Job: carry the right end of the tailplane's pivot and stop both tail surfaces. Datum: the turning fin post's axis, x aft, z up from the boom's axis.

It lies on a nylon block's right face, 11 mm off the middle, x = -8 to 84, z = -19 to 10, with 2.2 mm screws at (11, 5), (41, 5) and (79, -13). The 4 mm pivot pin is at (122, -8). The tailplane's upright front face, 10 mm behind the pin, must come to rest when its trailing edge is 60° up. A hexagonal post on the tailplane's horn, 5.5 mm across flats, passes through this part's plane 17 mm from the pin; it swings below the pin, up to 37.5° ahead of and behind straight down.

The fin's lever lies at z = 15 to 17. At 30° either way it presents a square face 7 mm ahead of or behind the post, flat from 10.5 to 13 mm off the middle. Its servo stalls at 1.0 N m.

Another servo, with ears 32.4 × 12 over all, is fitted through this part, centred at (26.5, -6). Outdoor use; 150 a year.

Every load lies in the plate's own plane, so one flat piece does it all: 1.5 mm 6061-T6, laser-cut and anodised, with the pin's hole reamed to 4 mm.

An ear 14 mm long rises to z = 16.5 and overlaps the fin's lever by 1.5 mm. Each end of it is a stop. The stalled servo presses with 1.0 N m / 11.75 mm = 85 N, or 38 MPa on the 1.5 × 1.5 mm contact.

The rear edge is the tailplane's stop. It lies 10 mm from the pin's centre and slopes at 30° to the boom, so the tailplane's face lands flat on it at 60°.

A window of 33.5 × 13.5 mm lets the servo in and out with the plate in place.

The part in CadQuery (millimetres):

```python
"""Right side plate, drawn flat about the fin post's axis: x runs aft, y is the height above the boom's axis, and z runs inward from the outer face."""

import math
import cadquery as cq

SIDES = LEFT, RIGHT = -1, 1
CLEAR = {2: 2.2, 2.2: 2.4, 2.5: 2.7, 2.9: 3.2, 3: 3.2, 4: 4.3, 5: 5.4}  # clearance holes
TAIL_Z = 8
POINT_X = (1366, 1432)
FIN_Z, POST_X = 17, 1234
BLOCK_END = 1318
BLOCK_Z = (-19, 10)
SIDE_T = 1.5
SIDE_SCREWS = [(1245, 5), (1275, 5), (1313, -13)]
PIVOT_X, PIVOT_Z, PIVOT_D = 1356, -8, 4
TAIL_UP = 60
STOP_EAR = 7
SERVO_CASE = (23, 12)
SERVO_EARS = (-19.5, 8.5)
TAIL_SERVO_X = 1266
TAIL_SERVO_Z = -6


def side_plate(side):
    """A side plate about the fin's post. Its sloping rear edge is the tailplane's landing stop; the right one's ear stops the fin both ways."""
    pivot, tilt = cq.Vector(PIVOT_X - POST_X, PIVOT_Z), math.radians(TAIL_UP)
    out, along, top = cq.Vector(math.cos(tilt), math.sin(tilt)), cq.Vector(-math.sin(tilt), math.cos(tilt)), BLOCK_Z[1] - 1
    foot = pivot + out * (POINT_X[0] - PIVOT_X - 0.02)
    stop = [foot + along * ((z - foot.y) / along.y) for z in (TAIL_Z - 4, top)]
    outline = [
        (-4, top - 8),
        (-4, BLOCK_Z[0] + 3),
        (8, BLOCK_Z[0]),
        (BLOCK_END - POST_X + 4, BLOCK_Z[0]),
        pivot + cq.Vector(4, -6.5),
        pivot + cq.Vector(7.5, -2),
        pivot + cq.Vector(6.5, 4),
        *stop,
        (4, top),
    ]
    plate = (
        cq.Workplane("XY")
        .polyline(outline)
        .close()
        .extrude(SIDE_T)
        .edges("|Z")
        .filter(lambda e: e.Center().y < TAIL_Z - 5 or e.Center().x < 10)
        .fillet(3)
    )
    screws = (
        cq.Workplane("XY")
        .pushPoints([(x - POST_X, z) for x, z in SIDE_SCREWS])
        .circle(CLEAR[2.2] / 2)
        .extrude(SIDE_T)
    )
    plate = plate.cut(screws)
    if side == RIGHT:
        ear = (
            cq.Workplane("XY")
            .polyline([(-4, top - 10), (STOP_EAR, top - 10), (STOP_EAR, FIN_Z - 0.5), (-STOP_EAR, FIN_Z - 0.5), (-STOP_EAR, top + 3)])
            .close()
            .extrude(SIDE_T)
        )
        servo = (
            cq.Workplane("XY")
            .box(SERVO_EARS[1] - SERVO_EARS[0] + 5.5, SERVO_CASE[1] + 1.5, SIDE_T, centered=(True, True, False))
            .edges("|Z")
            .fillet(1)
            .translate((TAIL_SERVO_X - POST_X + sum(SERVO_EARS) / 2, TAIL_SERVO_Z, 0))
        )
        plate = plate.union(ear).cut(servo)
    pivot_hole = cq.Workplane("XY").center(pivot.x, pivot.y).circle(PIVOT_D / 2).extrude(SIDE_T)
    return plate.cut(pivot_hole)


result = side_plate(RIGHT)
```
